Inside the base of a robot arm, a cable bundle is tied down before it loops round the vertical first axis and twists with it. This part is the fixed tie point.

- Datum: the axis, and the underside of the iron deck above the cables.
- The deck is flat between radii of 52 and 119 mm, and can be drilled and tapped. Beside the tie point, heads of M12 screws on a radius of 80 mm stand 10 mm below it; with their spot faces they reach out to radius 90.
- The bundle is about 22 mm thick. At the tie it runs round the axis, its centre 84 mm from it and 49 mm below the deck.
- Free height under the deck: 91 mm.
- Cable ties must not slide off or cut into the wires.
- Pull: up to 100 N in any direction when a fitter draws on the cables; much less in service.
- Closed, dry room with some grease. One per arm, 600 a year.

The tie point hangs 49 mm under a flat deck, which a bent angle reaches directly. It is cut from 3.04 mm mild steel, bent once, tumbled so that no edge cuts a wire, and zinc-plated.

The foot is 22 mm long and points away from the axis, from radius 95 to 117, inside the flat part of the deck and outside the screw heads. Two M4 screws hold it, 18 mm apart. The leg's face then stands at radius 95, where the bundle's side touches it.

The leg is 54 mm long. It narrows from 30 mm to 12, then ends in a crossbar 30 mm wide and 10 high. A tie passes beside the neck, round bar and bundle. The bar keeps it from slipping down off the leg, but the bar's own ends are open, and a single tie could slide off along the bundle. So fit two, one on each side and tight against the neck: whichever way the bundle is pulled, the neck stops one of them.

With 100 N square to the leg, the stress at the bend is 100 × 46 / (30 × 3.04² / 6) = 100 MPa, under half of yield.

CAD program (build123d, mm):

```python
"""Base bracket.

The origin lies on the deck's underside, 95 mm from the axis: x points away from the axis, and z down.
BASE_BRACKET is its place in the arm, where z counts up from the floor.
"""

import math
from dataclasses import dataclass, replace
from build123d import *

WAYS = {"+X": (1, 0, 0), "-X": (-1, 0, 0), "+Y": (0, 1, 0), "-Y": (0, -1, 0), "+Z": (0, 0, 1), "-Z": (0, 0, -1)}
PITCH = {3: 0.5, 4: 0.7, 5: 0.8, 6: 1, 8: 1.25, 10: 1.5, 12: 1.75}  # ISO 261, coarse
CLEARANCE = {3: 3.4, 4: 4.5, 5: 5.5, 6: 6.6, 8: 9, 10: 11, 12: 13.5}  # ISO 273, medium
CAP_HEAD = {3: (5.5, 2.5), 4: (7, 3), 5: (8.5, 4), 6: (10, 5), 8: (13, 6), 10: (16, 8), 12: (18, 10)}  # ISO 4762: head, key
BONDED_SEAL = (3.6, 7.5, 1)  # bore, diameter, thickness
WASHER = {4: (4.3, 8, 1), 5: (5.3, 10, 1), 8: (8.4, 16, 1.6), 10: (10.5, 20, 2)}  # bore, diameter, thickness
LARGE_DRILL = 13  # above it, drills come in half millimetres
REAMER_SHORT = 1  # of the drill's cone
HOME = Location()


def spot(way, x=0, y=0, z=0):
    """A place on a face that looks that way."""
    return Location(Plane((x, y, z), x_dir=WAYS["+Y" if "X" in way else "+X"], z_dir=WAYS[way]))


@dataclass(frozen=True)
class Seat:
    """A round machined face or bore: its floor lies at `at`, and it is clear for `height` above."""
    name: str
    at: Location
    d: float
    height: float
    lead: float = 0  # lead-in chamfer of a bore that fits, H7


@dataclass(frozen=True)
class Flat:
    """An oblong machined face."""
    name: str
    at: Location
    length: float
    width: float
    height: float
    corner: float = 10  # radius that the end mill leaves


@dataclass(frozen=True)
class Holes:
    """Drilled holes, with a thread, or with a spot face or counterbore `sink` high above their mouths."""
    name: str
    at: list
    d: float
    depth: float
    thread: float = 0
    pitch: float = 0
    thread_depth: float = 0
    sink_d: float = 0
    sink: float = 0
    point: float = 140  # of the drill
    reamed: bool = False  # H7

    def drilled(self):
        """The drill leaves stock for a reamer."""
        return round(self.d - (0.5 if self.d > LARGE_DRILL else 0.2), 1) if self.reamed else self.d

    def tip(self):
        return self.drilled() / 2 / math.tan(math.radians(self.point / 2))

    def threads(self):
        return [{"male": False, "d": self.thread, "pitch": self.pitch, "from": tuple(p.position), "to": tuple((p * Pos(Z=-self.thread_depth)).position)} for p in self.at]


def tapped_holes(name, at, size, depth, pitch=None, **sink):
    pitch = pitch or PITCH[size]
    return Holes(name, at, round(size - pitch + 0.01, 1), depth + math.ceil(2.5 * pitch), size, pitch, depth, **sink)


@dataclass(frozen=True)
class Screws:
    """Socket screws whose heads bear at `at`, in the frame of their body, and which clamp `grip`, their washers included."""
    name: str
    body: str
    size: int
    length: int
    grip: float
    at: list
    finish: str = "zinc steel"
    washer: bool = False

    def seats(self):
        return [p * Pos(Z=-WASHER[self.size][2]) for p in self.at] if self.washer else self.at

    def clear(self, place=HOME, sink=0, sink_d=0, behind=False):
        mouths = [p * spot("-Z", z=-self.grip) for p in self.at] if behind else self.seats()
        bearing = WASHER[self.size][1] if self.washer else CAP_HEAD[self.size][0]
        return Holes(self.name, [place.inverse() * p for p in mouths], CLEARANCE[self.size], self.grip + 1, sink_d=sink_d or bearing + 2, sink=sink)

    def under_seals(self):
        return replace(self, grip=self.grip - BONDED_SEAL[2], at=[p * Pos(Z=-BONDED_SEAL[2]) for p in self.at])

    def tapped(self, place=HOME, depth=0, **sink):
        depth = depth or math.ceil(self.length - self.grip + 1.6 * PITCH[self.size])
        return tapped_holes(self.name, [place.inverse() * p * Pos(Z=-self.grip) for p in self.at], self.size, depth, **sink)


HEAVY_SHEET = 3.04
BEND_RADIUS = 3.5
DECK_UNDER = 106
BRACKET_WIDTH, BRACKET_FOOT, BRACKET_SCREWS, BRACKET_SCREW_X = 30, 22, 18, 14
SHORT_LEG = 54
BRACKET_NECK, BRACKET_BAR = 12, 10  # the bar at its end takes cable ties
BASE_BRACKET = spot("-Z", z=DECK_UNDER) * Rot(Z=-135) * Pos(X=95)


def bracket_screws(place, level, turn=HOME, x=BRACKET_SCREW_X):
    return [place * Pos(x, side * BRACKET_SCREWS / 2, level) * turn for side in (-1, 1)]


BASE_BRACKET_SCREWS = Screws("Base bracket screw", "base", 4, 10, HEAVY_SHEET, bracket_screws(BASE_BRACKET, HEAVY_SHEET))
CUT = Mode.SUBTRACT


def turned(points, at=HOME, mode=Mode.ADD, blends=()):
    """Revolves (diameter, z) points about the z of `at`; blends are (point, radius)."""
    with BuildSketch(Plane(at * Rot(X=90))) as section:
        Polygon(*[(d / 2, z) for d, z in points], align=None)
        for (d, z), radius in blends:
            fillet(section.vertices().sort_by_distance((d / 2, z, 0))[0], radius)
    revolve(section.sketch, Axis(at), mode=mode)


def slab(at, size, z0, z1, corner, mode=Mode.ADD, taper=0):
    """A rounded rectangle about `at`, extruded from z0 to z1."""
    with BuildSketch(Plane(at).offset(z0)) as plan:
        RectangleRounded(*size, corner)
    extrude(plan.sketch, z1 - z0, taper=taper, mode=mode)


def machine(*features):
    """Cuts seats, flats and holes."""
    for f in features:
        if isinstance(f, Flat):
            slab(f.at, (f.length, f.width), 0, f.height, f.corner, CUT)
        elif isinstance(f, Seat):
            mouth = [(f.d, f.height - f.lead), (f.d + 2 * f.lead, f.height)] if f.lead else [(f.d, f.height)]
            turned([(0, 0), (f.d, 0), *mouth, (0, f.height)], f.at, CUT)
        else:
            top = [(0, f.sink), (f.sink_d, f.sink), (f.sink_d, 0)] if f.sink else [(0, 0)]
            d, depth = (f.thread, f.thread_depth) if f.thread else (f.d, f.depth - REAMER_SHORT)
            core = f.drilled() if f.d > LARGE_DRILL else f.d
            upper = [(d, 0), (d, -depth), (core, -depth)] if core < d else [(d, 0)]
            with BuildPart(mode=Mode.PRIVATE) as drill:
                turned([*top, *upper, (core, -f.depth), (0, -f.depth - f.tip())])
            with Locations(*f.at):
                add(drill.part, mode=CUT)


@dataclass(frozen=True)
class Angle:
    """A sheet with one square bend: the foot lies along +x, the leg stands along +z; corners are (how far out, half width)."""
    width: float
    foot: list
    leg: list


def tie_bracket(height):
    wide, neck = BRACKET_WIDTH / 2, BRACKET_NECK / 2
    return Angle(BRACKET_WIDTH, [(BRACKET_FOOT, wide)], [(BRACKET_FOOT, wide), (height - BRACKET_BAR, neck), (height - BRACKET_BAR, wide), (height, wide)])


BASE_BRACKET_HOLES = BASE_BRACKET_SCREWS.clear(BASE_BRACKET)


def both_sides(half):
    return [*half, *[(x, -y) for x, y in half[::-1]]]


def bent_piece(shape, *holes):
    out = BEND_RADIUS + HEAVY_SHEET
    with BuildPart() as piece:
        for plane, half in ((Plane.XY, shape.foot), (Plane((0, 0, 0), x_dir=(0, 0, 1), z_dir=(1, 0, 0)), shape.leg)):
            with BuildSketch(plane):
                Polygon(*both_sides([(out, shape.width / 2), *half])[::-1], align=None)
            extrude(amount=HEAVY_SHEET)
        with BuildSketch(Plane.XZ):
            with Locations((out, out)):
                Circle(out)
                Circle(BEND_RADIUS, mode=CUT)
            Rectangle(out, out, align=Align.MIN, mode=Mode.INTERSECT)
        extrude(amount=shape.width / 2, both=True)
        machine(*holes)
    return piece.part


result = bent_piece(tie_bracket(SHORT_LEG), BASE_BRACKET_HOLES)
```
